- Carries two battery packs, 3.1 kg each, in the nose of a drone; design for 4 g.
- Datum: aft face of the firewall, on the centreline. The floor ends at a frame 368 mm aft.
- The hull's inner sides are about 124 mm from the centre at floor height.
- Each pack is 82 wide and 204 long, centred 42 mm off the centreline, from 14 to 218 mm aft. A stop bar 8 mm wide follows at each end.
- Two straps, 25 x 1.5, go round both packs and under the floor, at 51 and 181 mm aft.
- A 6 mm frame supports it at 148 mm aft. The frame's uprights rise through floor level from 88 mm off centre outward.
- Two 9 mm webs support it from below, 58 mm off centre, between firewall and that frame. Each has a notch in its upper edge, 27 mm long and 4.2 mm deep, where the front strap crosses.
- Nothing stands on the floor behind the rear stop bar.
- 30 a year.

At 4 g the packs press with about 240 N, spread over webs, frame and hull sides. Birch plywood 6 mm thick, laser-cut and varnished, takes that.

The board fills the bay from firewall to frame, with 0.1 mm at each end for glue. Slots 4.6 by 25.4 mm lie right beside the packs, so the straps pull straight down and cannot let them slide sideways. Notches from 88 mm outward let the frame's uprights through, so the frame stays whole.

Weight comes out where no load needs the wood. Six 44 mm holes lie under the packs, 28 mm off centre, which keeps them clear of the webs. Behind the packs a 160 mm wide bay is cut away to the rear edge, leaving a strip along each side of the hull.

The model, in FreeCAD:

```python
"""Battery floor. x is 0 on the centreline and y runs aft, with the firewall's aft face at y = -651; the underside lies at z = 0."""

import math
import FreeCAD as App
import Part
from FreeCAD import Vector

BOND = 0.15
PLY, THICK_PLY = 6, 9
CREASE, BELLY = 528, 335
HULL = [
    (-975, 70, 406, 476, 539, 2.1, 58),
    (-960, 87, 395, 482, 544, 2.2, 62),
    (-930, 104, 383, 491, 551, 2.3, 62),
    (-880, 118, 366, 503, 558, 2.3, 54),
    (-810, 126, 347, 515, 565, 2.3, 38),
    (-730, 131, 337, 525, 571, 2.4, 22),
    (-660, 133, BELLY, CREASE, 575, 2.45, 14),
    (-400, 134, BELLY, CREASE, 589, 2.5, 14),
    (-225, 134, BELLY, CREASE, 596, 2.55, 14),
    (-150, 134, BELLY, CREASE, 610, 2.6, 14),
    (-50, 134, BELLY, CREASE, 616, 2.6, 14),
    (100, 134, BELLY, CREASE, 611, 2.6, 14),
    (400, 134, BELLY, CREASE, 599, 2.6, 14),
    (720, 123, BELLY, CREASE, 587, 2.6, 14),
    (840, 114, 346, CREASE, 581, 2.6, 14),
    (1300, 75, 414, CREASE, 558, 2.6, 14),
    (1590, 49, 457, CREASE, 543, 2.6, 14),
    (1630, 44, 474, CREASE, 540, 2.6, 14),
    (1660, 38, 502, CREASE, 538, 2.6, 14),
]
SIDE_SLOPE = 0.06  # lean of the sides, up and down from the crease
WALL = 1.8
FIREWALL_Y = -660
SADDLE_Y = -280
AFT_Y = 75
FRAME_Y = (-503, SADDLE_Y - 3, AFT_Y - PLY, 609, 657, 1097)  # front faces
FORE_FLOOR_Z = 404
BATTERY = (82, 204, 92)
BATTERY_X = 42
BATTERY_Y = -535
STRAP_W = 25
STRAP_T = 1.5
STRAP_SLOT = 4.2
STRAP_PITCH = 130
FLOOR_OPENING = (160, -423)  # width and front edge of the window behind the packs


def hull_row(y):
    """The sizes at y, on curves through the rows of HULL that never overshoot them."""
    k = min(max(sum(row[0] <= y for row in HULL) - 1, 0), len(HULL) - 2)
    rate = lambda i: [(b - a) / (HULL[i + 1][0] - HULL[i][0]) for a, b in zip(HULL[i], HULL[i + 1])]
    slope = lambda i: [2 * p * q / (p + q) if p * q > 0 else 0 for p, q in zip(rate(max(i - 1, 0)), rate(min(i, len(HULL) - 2)))]
    h = HULL[k + 1][0] - HULL[k][0]
    t = (y - HULL[k][0]) / h
    return [(1 + 2 * t) * (1 - t) ** 2 * a + t * (1 - t) ** 2 * h * p + t * t * (3 - 2 * t) * b + t * t * (t - 1) * h * q
            for a, b, p, q in zip(HULL[k], HULL[k + 1], slope(k), slope(k + 1))][1:]


def hull_sizes(y, inset):
    """The same, so far inside the skin."""
    w, belly, crease, crown, n, r = hull_row(y)
    dw, db, _, dc, _, _ = [inset * math.hypot(1, b - a) for a, b in zip(hull_row(y - 0.5), hull_row(y + 0.5))]
    return w - dw, belly + db, crease, crown - dc, n, r - inset


def crown_x(y, z, inset=0):
    """Half width of the fuselage at a height."""
    w, _, crease, crown, n, _ = hull_sizes(y, inset)
    return (w - SIDE_SLOPE * abs(z - crease)) * (1 - max((z - crease) / (crown - crease), 0) ** n) ** (1 / n)


def deck_board(y0, y1, z, straps, holes, thickness, notch_y, opening):
    """A floor or shelf between two faces, bonded to these and to the hull's sides. straps: (half width, y); holes: (x, y, diameter)."""
    ys = [y0 + 0.1 + (y1 - y0 - 0.2) * k / 8 for k in range(9)]
    left, right = ([Vector(s * crown_x(y, z, WALL + BOND), y, 0) for y in ys] for s in (1, -1))
    left_side, right_side = Part.BSplineCurve(), Part.BSplineCurve()
    left_side.interpolate(left)
    right_side.interpolate(right)
    outline = Part.Wire([
        left_side.toShape(),
        Part.LineSegment(left[-1], right[-1]).toShape(),
        right_side.toShape(),
        Part.LineSegment(right[0], left[0]).toShape(),
    ])
    board = Part.Face(outline).extrude(Vector(0, 0, thickness))

    def slot(x, y, width, length):
        """A rectangular cutter centred on x, y."""
        return Part.makeBox(width, length, thickness, Vector(x - width / 2, y - length / 2, 0))

    cutters = [opening]
    for x, y in straps:
        for s in (1, -1):
            cutters.append(slot(s * (x + (STRAP_SLOT - STRAP_T) / 2), y, STRAP_SLOT + 0.4, STRAP_W + 0.4))
    for x, y, d in holes:
        cutters.append(Part.makeCylinder(d / 2, thickness, Vector(x, y, 0)))
    for s in (1, -1):  # for the uprights of the frame that it lies on
        cutters.append(slot(s * 118, notch_y, 60, PLY + 2 * BOND))
    return board.cut(cutters)


BATTERY_W = 2 * BATTERY_X + BATTERY[0]
BATTERY_STRAPS = [((BATTERY_W + STRAP_T) / 2, BATTERY_Y + s * STRAP_PITCH / 2) for s in (-1, 1)]

opening = Part.makeBox(FLOOR_OPENING[0], SADDLE_Y + 20 - FLOOR_OPENING[1], PLY, Vector(-FLOOR_OPENING[0] / 2, FLOOR_OPENING[1], 0))
opening = opening.makeFillet(10, [e for e in opening.Edges if e.BoundBox.ZLength > PLY / 2])
holes = [(s * x, BATTERY_Y + y, 44) for s in (-1, 1) for x, y in ((28, -84), (28, -8), (28, 68))]

result = deck_board(FIREWALL_Y + THICK_PLY, FRAME_Y[1], FORE_FLOOR_Z, BATTERY_STRAPS, holes, PLY, FRAME_Y[0] + PLY / 2, opening)
Part.show(result)
```
